Two of these make the tail by which an air cylinder balances the arm. They are welded flat to the sides of the upper link, an 80 mm square tube with 7 mm corners. Origin: the link's pivot, with x forward along the link and z up.

- At the origin each plate goes round an 80 mm boss and is welded to it.
- The cylinder's 30 mm pin is at x = -280, z = -17. It pulls down with 4.9 kN on the pair.
- The travel stop's 20 mm bolt is at x = -110, z = 0. It brings blows of 28 kN on the pair.

Both pins must run square to the link. We build 60 arms a year, so 120 plates.

The stop's blow governs. 28 kN at 110 mm is 3.08 kN m, or 1.54 kN m per plate. The weakest section is at the pivot, where the 80.4 mm hole leaves a band of about 20 mm above and 13 mm below. With a 10 mm plate its modulus is about 11,600 mm³, so the stress is 133 MPa even if the weld to the boss carries nothing. The cylinder's pull can add 59 MPa, and S235 takes both.

The plate laps 130 mm along the link, so the moment passes into the tube over a long weld. Its front edge is 66 mm high and stays on the flat between the tube's rounded corners. Behind the boss the back rises to a hump, which keeps the plate deep at the stop bolt. Round the cylinder's pin a 42 mm radius leaves 27 mm of steel.

A flat outline with holes suits the laser. The two pin holes are reamed through both plates after welding, which brings them in line. Holes at their finished 30 and 20 mm would leave the reamer nothing to cut, so the laser makes them 29 and 19 mm. That leaves 0.5 mm all round, and welding may shift a hole by no more than this.

The part in CadQuery (millimetres):

```python
"""Tail plate, drawn flat: y here is the brief's z, and the thickness runs along z."""

import cadquery as cq

LINK_W = 80
LINK_R = 7
BOSS_D = 80
PIN_D = 30
TAIL, TAIL_DROP, TAIL_T, TAIL_R, TAIL_LAP, TAIL_HUMP = 280, 17, 10, 42, 130, 74
STOP_X = -110
STOP_BOLT_D = 20
REAMING = 1  # left on the diameter of both pin holes, which are reamed after welding
WELD_GAP = 0.2


def outline(*corners, thickness):
    """A flat plate through corners (x, y) or (x, y, radius)."""
    plate = cq.Workplane("XY").polyline([c[:2] for c in corners]).close().extrude(thickness)
    for x, y, radius in (c for c in corners if len(c) == 3):
        corner = cq.selectors.NearestToPointSelector((x, y, thickness / 2))
        plate = plate.edges(corner).fillet(radius)
    return plate


half, collar = LINK_W / 2, BOSS_D / 2 + 12
plate = outline(
    (TAIL_LAP, -half + LINK_R, 5),
    (TAIL_LAP, half - LINK_R, 5),
    (0, collar + 8, 100),
    (-TAIL / 2, TAIL_HUMP, 100),
    (-TAIL - TAIL_R / 2, TAIL_R * 0.85 - TAIL_DROP),
    (-TAIL, -TAIL_R - TAIL_DROP),
    (-TAIL + 80, -half - 2, 60),
    (0, -collar - 2, 100),
    thickness=TAIL_T,
)
tail_end = cq.Workplane("XY").center(-TAIL, -TAIL_DROP).circle(TAIL_R).extrude(TAIL_T)
holes = (
    cq.Workplane("XY")
    .circle(BOSS_D / 2 + WELD_GAP)
    .moveTo(-TAIL, -TAIL_DROP)
    .circle((PIN_D - REAMING) / 2)
    .moveTo(STOP_X, 0)
    .circle((STOP_BOLT_D - REAMING) / 2)
    .extrude(TAIL_T)
)

result = plate.union(tail_end).cut(holes)
```
